Each front wheel of a robotic mower swivels on an upright pivot that also falls 8 mm when the mower is lifted, which a switch must notice. Two per mower make 6,000 a year. Measure up from the underside of the wheel fork's bridge, a 3 mm stainless plate with a 10 mm hole. Two plain bushes with a 12.06 mm bore have their outer faces at 9 and 63 mm, and the lower one rests on the pivot. The switch reads a magnet of 6 x 3 mm on the axis, its top at 76 mm, and a rubber cap closes the space at 76.4 mm. The wheel's axle is 51 mm below the datum, and a stone can push there with 108 N. Water and grass reach the lower end.

The pivot has to weld to a stainless fork and slide in plain bushes without rust, so it is turned from stainless steel 304 bar.

A spigot of 9.9 mm fills the fork's hole for the weld. Above it a collar of 18 mm rests on the bridge and carries the lower bush at 9 mm. The stone's push acts 54 mm below the collar's foot: 108 x 54 = 5.8 N m, or 61 MPa if the spigot took it alone.

The journal is 11.94 mm, a running fit in the bushes. A groove at 71 mm holds a 9 mm retaining clip, 8 mm above the upper bush, which sets the drop. It lies above both bushes, where the stone bends nothing. A pocket in the top, 6.1 mm wide and 3 mm deep, takes the magnet flush.

The model, in CadQuery:

```python
"""Caster stem."""

import cadquery as cq

STEM_PROFILE = [(0, 0), (4.6, 0), (4.95, 0.35), (4.95, 3), (9, 3), (9, 9), (5.97, 9), (5.97, 71), (4.5, 71), (4.5, 72.3), (5.97, 72.3), (5.97, 75.5), (5.47, 76), (3.05, 76), (3.05, 73), (0, 73)]


def turned(profile):
    """A solid of revolution about z from corners (r, z)."""
    return cq.Workplane("XZ").polyline(profile).close().revolve(360, (0, 0, 0), (0, 1, 0))


stem = turned(STEM_PROFILE)

result = stem
```
